Two coil springs in an automatic two-speed gear need a piece that joins their legs. It floats on a hardened steel hub, which at times turns ten times as fast as the piece, up to 850 rpm, in grease.

Heights from the hub's shoulder:
- The hub is 7.8 mm across below 0, and 5.4 mm from 0 to 0.6.
- Inner spring: 9.4 mm outside, −3.95 to −0.15 mm. Its 0.8 mm leg points outward at −3.55 and ends 5.7 mm from the axis.
- Outer spring: 12.6 mm inside when spread. Its 0.7 mm leg points inward on the opposite side at +0.22 and ends 5.1 mm from the axis. It goes in axially, from below. In reverse this spring winds down and needs a round surface to close on.
- Fixed faces: −4.1 and +0.7 mm.

Torque is up to 63 N mm forward and 149 in reverse. One per gear, 500 a year.

The piece slides on hardened steel, so I make it of phosphor bronze, turned on the end of a bar and parted off.

It is a cap over the inner spring. A 9.7 mm bore clears the coil by 0.15 mm, and a floor 0.55 mm thick with a 5.5 mm hole runs on the hub's 5.4 mm journal. The 11.6 mm outside is the drum on which the outer spring closes in reverse, after 0.5 mm of travel on each side.

The outer spring's leg slides down a 1.6 mm slit through the whole height. The slit stops 4.2 mm from the axis, so the floor still holds the cap together. It is offset by 0.43 mm, which brings one flank up to the leg. The inner spring's leg sits in a notch 1.1 mm high in the lower rim. In reverse 149 N mm puts about 28 N on a leg, which the 0.95 mm wall bears.

CAD program (build123d, mm):

```python
"""Drag collar."""

from collections import namedtuple
from build123d import *

LEAD_IN = 0.3
Round = namedtuple("Round", "outside inside", defaults=[()])  # steps (diameter, from, to) along the axis
ARBOR_D = 11.6
DRAG_COLLAR = Round([(ARBOR_D, -4, 0.6)], [(9.7, -4, 0.05), (5.5, 0.05, 0.6)])  # free on the hub; it joins the legs of the inner and the outer spring
LEG_SLOT = 1.6
LEG_X = -0.43
SLIT_END = 5
DRAG_NOTCH_W = -2.9


def contour(steps, side):
    """(radius, z) along the outside (side 1) or the bore (-1) of a round piece, with its edges chamfered."""
    points = []
    for k, (d, start, end) in enumerate(steps):
        corners = []
        for near in (k - 1, k + 1):
            drop = (d - steps[near][0]) / 2 * side if 0 <= near < len(steps) else d / 4
            corners.append(min(LEAD_IN, round((end - start) / 8, 1), round(drop / 4, 1)) if drop > 0 and d else 0)
        a, b = corners
        points += [(d / 2 - side * a, start), (d / 2, start + a), (d / 2, end - b), (d / 2 - side * b, end)]
    return list(dict.fromkeys(points))


def half_section(piece):
    """The section of a round piece on one side of its axis."""
    outside = contour(piece.outside, 1)
    inside = contour(piece.inside, -1) or [(0, outside[0][1]), (0, outside[-1][1])]
    on_axis = [p for p in inside if p[0] == 0]
    if piece.inside and on_axis:
        inside = [p for p in inside if p[0] or p in (on_axis[0], on_axis[-1])]
    with BuildSketch(Plane.XZ, mode=Mode.PRIVATE) as sketch:
        Polygon(*outside, *inside[::-1], align=None)
    return sketch.sketch


with BuildPart() as part:
    revolve(half_section(DRAG_COLLAR), Axis.Z)
    with BuildSketch():  # the outer spring's leg slides down this slit
        SlotArc(Edge.make_line((LEG_X, -SLIT_END), (LEG_X, -ARBOR_D)), LEG_SLOT)
    extrude(amount=10, both=True, mode=Mode.SUBTRACT)
    with Locations((0, 0, DRAG_NOTCH_W)):  # takes the inner spring's leg
        Box(LEG_SLOT, 10, 5, align=(Align.CENTER, Align.MIN, Align.MAX), mode=Mode.SUBTRACT)

result = part.part
```
